We need 6,000 of these a year, two for each crankshaft. One sits each side of a motorcycle's connecting-rod big end and keeps the rod from rubbing on the crank webs.

Measure from the rod's middle plane. The web has a recess 36 mm in diameter round the crankpin, with its floor at 9.775 mm. The pin is 22.975 mm and passes through the washer. The rod's hardened hub, 31 mm inside and 35 mm outside, has its face at 8.5 mm when centred. The roller cage, 26.4 to 30.8 mm in diameter, ends at the same distance and is stopped by the same washer.

Total side play of the rod should be 0.55 mm. Side loads are light, the speed reaches 9,000 rpm, and oil from the rollers escapes past the washer.

Thickness follows from the play: 2 x (9.775 - 1.0) - 17 = 0.55 mm, so 1 mm strip does it without grinding. Phosphor bronze runs well in oil against both the hardened hub and the steel floor.

The washer floats, so either face may slide. Its 23.2 mm hole has 0.225 mm of play on the pin, and its 35.6 mm rim has 0.4 mm in the recess. The pin therefore locates it before the rim can touch, and the rim still covers the whole 35 mm hub.

A compound die pierces and blanks it in one stroke, which keeps hole and rim concentric, and 6,000 a year pays for that simple die. Tumbling takes off the burr, which would otherwise eat into the play.

CAD program (CadQuery, mm):

```python
"""Thrust washer. z = 0 is its face toward the rod, 8.775 mm from the rod's middle plane when it lies on the recess's floor."""

import cadquery as cq

WASHER_OD, WASHER_ID, WASHER_T = 35.6, 23.2, 1

result = (
    cq.Workplane("XY")
    .circle(WASHER_OD / 2)
    .circle(WASHER_ID / 2)
    .extrude(WASHER_T)
)
```
